On the servo that turns a robot's tool flange sits a small gear, which drives a wheel of module 1.5 with 100 teeth, 105 mm from the motor's axis. From the motor's face, the wheel's teeth lie between 39.5 and 55.5 mm; the 22 mm shaft has a shoulder at 20 mm, ends at 55 mm, and carries a 6 × 6 × 28 mm key and an M6 end thread with a 30 mm washer, in a greased housing bore of 68 mm. The gear passes up to 18 N·m at up to 3,250 rpm, reversing with every carton, and 400 are needed a year.

The wheel and the 105 mm centre distance call for 40 teeth: 1.5 × (100 + 40) / 2 = 105. The tip circle is 63 mm and clears the 68 mm bore by 2.5 mm all round.

The teeth are 16 mm wide, like the wheel's. 18 N·m on a 30 mm radius is 600 N, and 600 / (16 × 1.5 × 0.39) gives about 64 MPa at the tooth root. At that stress the flanks wear before a tooth breaks, so I hob the gear from 16MnCr5 and case-harden it. The bore is ground afterwards.

A 40 mm hub reaches back to the shaft's shoulder and sets the teeth at the right depth. The gear stands 0.5 mm past the shaft's end, so the washer clamps the gear and not the shaft. The keyway leaves 6.2 mm of hub above it.

CAD program (CadQuery, mm):

```python
"""Wrist pinion."""

import math
import cadquery as cq

MODULE, PINION, FACE, HUB_D = 1.5, 40, 16, 40
SHAFT_D, SHAFT, SHOULDER, KEY = 22, 55, 20, 6
BACKLASH = 0.08
PINION_PROUD = 0.5


def polar(r, angle):
    return (r * math.cos(math.radians(angle)), r * math.sin(math.radians(angle)))


def gear_profile(plane, module, teeth):
    """A spur gear of 20 degrees, with a tooth on X."""
    pitch = module * teeth / 2
    base, root, tip = pitch * math.cos(math.radians(20)), pitch - 1.25 * module, pitch + module

    def half_angle(r):
        involute = [math.tan(a) - a for a in (math.radians(20), math.acos(min(base / r, 1)))]
        return math.degrees((math.pi * module / 2 - BACKLASH) / (2 * pitch) + involute[0] - involute[1])

    radii = [base + (tip - base) * f for f in (0, 0.15, 0.4, 0.7, 1)]
    step, foot = 360 / teeth, half_angle(base)
    profile = plane.moveTo(*polar(root, -foot))
    for k in range(teeth):
        at = 360 * k / teeth
        rising = [polar(r, at - half_angle(r)) for r in radii]
        falling = [polar(r, at + half_angle(r)) for r in reversed(radii)]
        profile = (
            profile.lineTo(*rising[0])
            .spline(rising[1:], includeCurrent=True)
            .threePointArc(polar(tip, at), falling[0])
            .spline(falling[1:], includeCurrent=True)
            .lineTo(*polar(root, at + foot))
            .threePointArc(polar(root, at + step / 2), polar(root, at + step - foot))
        )
    return profile.close()


keyway_to = SHAFT_D / 2 + 3.3 - 0.5 * (KEY < 8)  # DIN 6885-1
end = -SHAFT - PINION_PROUD

teeth = gear_profile(cq.Workplane("XY", origin=(0, 0, end)), MODULE, PINION).extrude(FACE)

hub = (
    cq.Workplane("XY", origin=(0, 0, end + FACE))
    .circle(HUB_D / 2)
    .extrude(-SHOULDER - end - FACE)
    .faces(">Z")
    .edges()
    .chamfer(1)
)

keyway = cq.Workplane("XY", origin=(0, 0, end)).box(
    keyway_to, KEY, -end, centered=(False, True, False)
)

result = (
    teeth.union(hub)
    .faces(">Z")
    .workplane(origin=(0, 0, -SHOULDER))
    .hole(SHAFT_D)
    .faces(">Z")
    .edges(cq.selectors.RadiusNthSelector(0))
    .chamfer(0.5)
    .cut(keyway)
)
```
